A 1200 kg robot stands on this plate, which closes the top of a welded steel pedestal. From the plate's centre, the robot's two feet are held by eight M20 screws at x ±365, y ±114 and ±186 mm, each pulling up to 33 kN. Under the plate, four 152.4 mm square legs at x ±335, y ±300 are joined by box rails; those along y are 101.6 mm wide and lie at x ±335, directly below the screws. An air tank hangs underneath on four M8 screws at x ±266, y 144 and 176. Cables and hoses rise through the middle into the hollow robot base. The yearly need is 300.

The screws come down over closed box rails, where no nut can be held, so the plate itself must carry the threads. At 25.4 mm thick it gives an M20 thread 1.27 diameters long. S235 suits the welding, and plasma cuts this thickness.

The outline of 850 x 780 mm stands about 14 mm outside the legs on every side, which leaves a ledge for the weld. A Ø380 opening in the middle passes the cables and stays clear of the tank's screws. All twelve threads are tapped in a jig after welding, because weld shrinkage would move them out of line with the robot's feet. Both faces are chamfered by 1 mm round the outline and the opening, where hands and cables touch.

The model, in build123d:

```python
"""Top plate."""

from collections import namedtuple
from build123d import *

EDGE_BREAK, ROUGH_BREAK = 0.5, 1  # chamfers on milled edges, and on cast or torch-cut ones
PITCH = {3: 0.5, 4: 0.7, 5: 0.8, 6: 1, 8: 1.25, 10: 1.5, 12: 1.75, 16: 2, 20: 2.5}
Holes = namedtuple("Holes", "plane spots d depth tapped drilled", defaults=[False, 0])  # into the plane, against its normal; drilled: a way beyond the thread
CENTRE = [(0, 0)]
WAYS = {"+X": (1, 0, 0), "-X": (-1, 0, 0), "+Y": (0, 1, 0), "-Y": (0, -1, 0), "+Z": (0, 0, 1), "-Z": (0, 0, -1)}


def facing(way, x=0, y=0, z=0):
    """The plane through a point that looks that way; its x is the piece's X, or Y on an end face."""
    return Plane((x, y, z), x_dir=WAYS["+Y" if "X" in way else "+X"], z_dir=WAYS[way])


def grid(xs, ys):
    return [(x, y) for x in xs for y in ys]


def both(*sizes):
    return [side * size for size in sizes for side in (-1, 1)]


TOP_W, TOP_D, TOP_T = 850, 780, 25.4
RECEIVER_Y = 160
RECEIVER_BOLTS = grid(both(266), both(16))
FOOT_Y = 150
FOOT_BOLTS = grid(both(365), both(FOOT_Y - 36, FOOT_Y + 36))


def discs(plane, d, spots=CENTRE):
    with BuildSketch(plane) as sketch:
        with Locations(*spots):
            Circle(d / 2)
    return sketch.sketch


def drill(*patterns):
    """Plain holes, or threads at their major diameter with the tap drill three pitches deeper."""
    for holes in patterns:
        extrude(discs(holes.plane, holes.d, holes.spots), -holes.depth, mode=Mode.SUBTRACT)
        if holes.tapped:
            extrude(discs(holes.plane, tap_drill(holes.d), holes.spots), -max(holes.depth + 3 * PITCH[holes.d], holes.drilled), mode=Mode.SUBTRACT)


def tap_drill(d):
    return round(d - PITCH[d] + 0.01, 1)


def break_edges(plate, size=EDGE_BREAK):
    """Chamfers the outline and the windows of a plate on both faces."""
    levels = plate.edges().group_by(Axis.Z)
    chamfer(levels[0] + levels[-1], size)


def shifted(spots, *centres):
    return [(x + u, y + v) for u, v in centres for x, y in spots]


TOP_TAPS = Holes(facing("+Z", z=TOP_T), FOOT_BOLTS, 20, TOP_T, True)
RECEIVER_TAPS = Holes(TOP_TAPS.plane, shifted(RECEIVER_BOLTS, (0, RECEIVER_Y)), 8, TOP_T, True)


def top_plate_blank():
    with BuildSketch() as blank:
        RectangleRounded(TOP_W, TOP_D, 10)
        Circle(190, mode=Mode.SUBTRACT)
    return blank.sketch


with BuildPart() as plate:
    extrude(top_plate_blank(), TOP_T)
    break_edges(plate, ROUGH_BREAK)
    drill(TOP_TAPS, RECEIVER_TAPS)

result = plate.part
```
